Three current transformers stand behind the control box of an outdoor breaker. The leads of each must reach the box under cover. Distances are from the outside of the box's rear wall, heights from the gland's axis.

- Transformer end: a vertical socket that opens downward, 19.2 mm in bore and 16 mm deep, with its axis at 89.5 mm and its mouth 119 mm up. The tube is glued into it, which holds it and keeps rain out.
- Box end: a level gland for 19 mm tube, in the same vertical plane. Its mouth is at 28 mm, its inner stop at 6 mm.
- Two leads in a sleeve, 7.5 mm across together, are drawn through after fitting.
- Sun, rain, frost and dirty air; the box is IP54.
- 1800 a year.

Both ends call for a 19 mm tube, one vertical and one level, in a single plane. One right-angle bend joins them, with no fitting between that could let rain in.

The bend has a radius of 40 mm on the tube's middle line. That leaves 21.5 mm of straight tube in front of the gland, so its seal closes on a round section. Anything over 61.5 mm would carry the bend into the gland. The upper end fills the socket's 16 mm; the lower one stops 1 mm short of the gland's inner stop, so the level leg's length needn't be exact. The upright leg may be a little short but never long, or it would hold the level one below the gland's axis.

A 1.5 mm wall leaves a 16 mm bore, twice the width of the sleeved leads, which lets them be drawn round the bend.

The tube is 304 stainless steel, passivated after bending. It stands in the weather without paint, which the gland and the socket would scrape off.

The model, in build123d:

```python
"""Conduit. The outside of the box's rear wall is y = 112.5, and the gland's axis lies at z = 100."""

from build123d import *

BOX_D = 225
REAR = BOX_D / 2
GLAND_Z = 100
TAIL_Y = 202
TAIL_LOW = 219
CONDUIT_D = 19
CONDUIT_WALL = 1.5
CONDUIT_BEND = 40
CONDUIT_IN = 16
CONDUIT_LINE = [(TAIL_Y, TAIL_LOW + CONDUIT_IN), (TAIL_Y, GLAND_Z), (REAR + 7, GLAND_Z)]


def level(z):
    return Plane.XY.offset(z)


with BuildPart() as conduit:
    with BuildLine(Plane.YZ):
        FilletPolyline(*CONDUIT_LINE, radius=CONDUIT_BEND)
    with BuildSketch(level(TAIL_LOW + CONDUIT_IN)):
        with Locations((0, TAIL_Y)):
            Circle(CONDUIT_D / 2)
            Circle(CONDUIT_D / 2 - CONDUIT_WALL, mode=Mode.SUBTRACT)
    sweep()

result = conduit.part
```
